The sliding rod of a football table that carries two figures. Positions are from its far end.
- Figures: hubs with a 12.2 mm bore, centred at 22 and 292 mm, each held by two opposed M3 screws.
- It slides in a wall bearing with a 12.4 mm bore. Pushed home, the wall's outer face is at 584.5 mm; it is drawn out by 249.5 mm.
- Inside, it runs over a fixed 6 mm rod. The plastic plug in its far end and the tip on that rod can suit any bore over 8 mm. The plug has a groove, 4 mm wide, centred at 10 mm, by which it must be locked.
- The handle covers the last 90 mm and has two soft pips, 4.8 mm across, 10 mm from the tube's end. Leave 65 mm or more for knuckles.
- A child hangs on the middle of the drawn handle, 42 mm from the tube's end, with 100 N: no lasting bend.
- Sweaty hands; 40,000 a year.

Length first: 584.5 mm to the wall, 73.5 for knuckles and 90 under the handle make 748 mm. Drawn out, the load then hangs 371 mm from the wall and bends the tube with 37,100 N·mm.

A stock size, 12 x 1.5 mm, sees 320 MPa. A 1 mm wall would see 422. The thicker wall also gives each M3 screw three threads, so the figures need no nuts.

The tapped holes decide the steel. When the figures lie flat, they are at the top and bottom of the tube, and the one nearest the wall sees about 430 MPa: up to 32,200 N·mm on the 75 mm³ of section modulus that the holes leave. That is 75 MPa over the yield of S355, which may take a slight set there, and the brief forbids it. So the tube is cold-drawn, stress-relieved E355, ordered with a yield of at least 450 MPa. With a 1 mm wall, the same hole would see about 560, too much for this steel as well.

The tube is cut, chamfered by 0.5 mm, drilled and tapped in a jig, then polished and chromed against sweat. A 5 mm cross hole, 10 mm from the handle end, takes the pips. After the plug is fitted, a ring 0.4 mm deep is rolled into the tube over its groove.

The model, in OpenSCAD:

```openscad
// Two hole tube, of cold-drawn, stress-relieved E355 with a yield of at least 450 MPa.

$fn = 96;

TUBE_D = 12;
TUBE_WALL = 1.5;
TUBE_L = 748;
TUBE_TAIL = 22;  // tail: from the last figure to the tube's end
TUBE_BORE = TUBE_D - 2 * TUBE_WALL;
CRIMP_AT = 10;  // a ring is rolled into the tube, to lock the guide plug
CRIMP_W = 4;
CRIMP = 0.4;
ROWS = [[2, 270], [3, 178], [5, 106]];  // holes in a tube: their pitch
CHAMFER = 0.5;  // on the ends of rods and tubes
KEY_D = 5;  // the handle is twisted until two pips in its bore click into a cross hole, so far from the tube's end
KEY_AT = 10;
FIX_M = 3;

// A solid of revolution about z from (radius, z) corners.
module turned(outline) {
    rotate_extrude() polygon(outline);
}

module through_holes(d, heights) {
    for (z = heights)
        translate([0, 0, z]) rotate([0, 90, 0]) cylinder(d = d, h = 40, center = true);
}

function tube_holes(count) = [for (i = [0 : count - 1]) TUBE_TAIL + i * lookup(count, ROWS)];

// (radius, z) corners of the rolled ring.
function crimped(r, depth) = [
    [r, CRIMP_AT - CRIMP_W / 2],
    [r - depth, CRIMP_AT - CRIMP_W / 4],
    [r - depth, CRIMP_AT + CRIMP_W / 4],
    [r, CRIMP_AT + CRIMP_W / 2]
];

function reversed(points) = [for (i = [len(points) - 1 : -1 : 0]) points[i]];

count = 2;

r = TUBE_D / 2;
bore = TUBE_BORE / 2;

difference() {
    turned(concat(
        [[bore, 0], [r - CHAMFER, 0], [r, CHAMFER]],
        crimped(r, CRIMP),
        [[r, TUBE_L - CHAMFER], [r - CHAMFER, TUBE_L], [bore, TUBE_L]],
        reversed(crimped(bore, CRIMP))
    ));
    through_holes(FIX_M, tube_holes(count));
    through_holes(KEY_D, [TUBE_L - KEY_AT]);
}
```
